- The metal core of a walking robot's foot, between the ankle joint and the foot plate. 400 a year.
- Datum: the ankle's centre; x across, y to the heel, z up.
- Roll pin: 10 mm, along y, 50 long, in two flanged bushes 12 mm outside and 8 long. Their flanges lie against faces at y = ±18.5, looking at each other. The pin goes in from the front.
- A steel cross turns between them and needs 15 mm of room below the axis.
- Heel shaft: 14 mm, along x, at y = 40, z = 0. Two push rods hold its ends; their balls start at x = ±18.
- Foot plate: top at z = −54, with four M5 screws from below at x = ±19, y = −18 and 34, reaching 10 mm in.
- With the toe up 58° and the foot rolled 20°, the shin's fork needs the space beyond x = ±10 beside the front bush, around z = −11.
- Loads: the rods pull up with 2.9 kN; the ankle pushes down with 3.6 kN.

Two bushes, a cross shaft and a flat foot have to keep their places to each other, so I mill one block of 6061 from four sides.

Seen from the side it is a U. The front lug is 8 mm thick, as long as its bush. The rear one runs on to the heel and holds the shaft as well. The floor between them lies 22 mm under the axis, which clears the cross. The rear bush's bore is blind and ends 2.5 mm behind the bush, so the pin can only come out forward.

Above the base the block is 22 mm wide, which leaves the rods free on both sides. The base spreads to 50 mm and is 12 mm thick, tapped right through for the M5 screws.

A shallow flute, 1.5 mm deep, in each side of the front lug lets the shin's fork dip past. There the lug is 19 mm wide, and half the ankle's load gives 1,800 / (8 × 19) = 12 MPa.

The model, in CadQuery:

```python
"""Ankle block."""

import cadquery as cq

ANKLE_Z = 65
LEAD_IN = 0.5

BUSH = 12
BUSH_LENGTH = 8
LUG_GAP = 18.5
LUG_RADIUS = 11
LUG_HALF = LUG_GAP + BUSH_LENGTH
HEEL_LEVER = 40
CROSS_SHAFT = 14
SOLE, FOOT_PLATE = 5, 6
FOOT_FLOOR = SOLE + FOOT_PLATE - ANKLE_Z
FOOT_SCREW = 5
FOOT_SCREWS = [(x, y) for x in (-19, 19) for y in (-18, 34)]
LUG_FLUTE_D, LUG_FLUTE_DEPTH, LUG_FLUTE_Z = 20, 1.5, -11

Near = cq.selectors.NearestToPointSelector
Box = cq.selectors.BoxSelector


def make_ankle_block():
    # side view: lug, saddle and heel
    side = (
        cq.Workplane("YZ")
        .polyline([
            (-LUG_HALF, FOOT_FLOOR), (44, FOOT_FLOOR), (44, -26),
            (HEEL_LEVER + 11, -8), (HEEL_LEVER + 11, LUG_RADIUS),
            (LUG_GAP, LUG_RADIUS), (LUG_GAP, -22), (-LUG_GAP, -22),
            (-LUG_GAP, LUG_RADIUS), (-LUG_HALF, LUG_RADIUS),
        ])
        .close()
        .extrude(25, both=True)
        .edges(Near((0, 44, -26))).fillet(20)
        .edges(Near((0, HEEL_LEVER + 11, -8))).fillet(8)
        .edges(Near((0, HEEL_LEVER + 11, LUG_RADIUS))).fillet(11)
        .edges(Box((-1, -LUG_GAP - 1, -23), (1, LUG_GAP + 1, -21))).fillet(6.5)
    )

    # front view: upright on a wide foot
    foot_top = FOOT_FLOOR + 12
    front = (
        cq.Workplane("XZ")
        .polyline([
            (25, FOOT_FLOOR), (25, foot_top), (LUG_RADIUS, foot_top), (LUG_RADIUS, LUG_RADIUS),
            (-LUG_RADIUS, LUG_RADIUS), (-LUG_RADIUS, foot_top), (-25, foot_top), (-25, FOOT_FLOOR),
        ])
        .close()
        .extrude(60, both=True)
        .edges(Box((-LUG_RADIUS - 1, -1, foot_top - 1), (LUG_RADIUS + 1, 1, foot_top + 1))).fillet(6.5)
        .edges("|Y and >Z").fillet(6)
    )

    flute_x = LUG_RADIUS - LUG_FLUTE_DEPTH + LUG_FLUTE_D / 2
    flutes = (
        cq.Workplane("XZ")
        .pushPoints([(flute_x, LUG_FLUTE_Z), (-flute_x, LUG_FLUTE_Z)])
        .circle(LUG_FLUTE_D / 2)
        .extrude(LUG_HALF)
    )
    bush_bore = (
        cq.Workplane("XZ", origin=(0, LUG_HALF + 2.5, 0))
        .circle(BUSH / 2)
        .extrude(2 * LUG_HALF + 2.5)
    )
    shaft_bore = (
        cq.Workplane("YZ", origin=(0, HEEL_LEVER, 0))
        .circle(CROSS_SHAFT / 2)
        .extrude(20, both=True)
    )
    lead_in = cq.Workplane(obj=cq.Solid.makeCone(
        CROSS_SHAFT / 2, CROSS_SHAFT / 2 + LEAD_IN, LEAD_IN,
        cq.Vector(LUG_RADIUS - LEAD_IN, HEEL_LEVER, 0), cq.Vector(1, 0, 0),
    ))
    tapped_holes = (
        cq.Workplane("XY", origin=(0, 0, FOOT_FLOOR - 0.5))
        .pushPoints(FOOT_SCREWS)
        .circle(FOOT_SCREW / 2)
        .extrude(12 + 2 * 0.5)
    )

    return (
        side.intersect(front)
        .cut(flutes)
        .cut(bush_bore)
        .cut(shaft_bore)
        .cut(lead_in)
        .cut(tapped_holes)
    )


result = make_ankle_block()
```
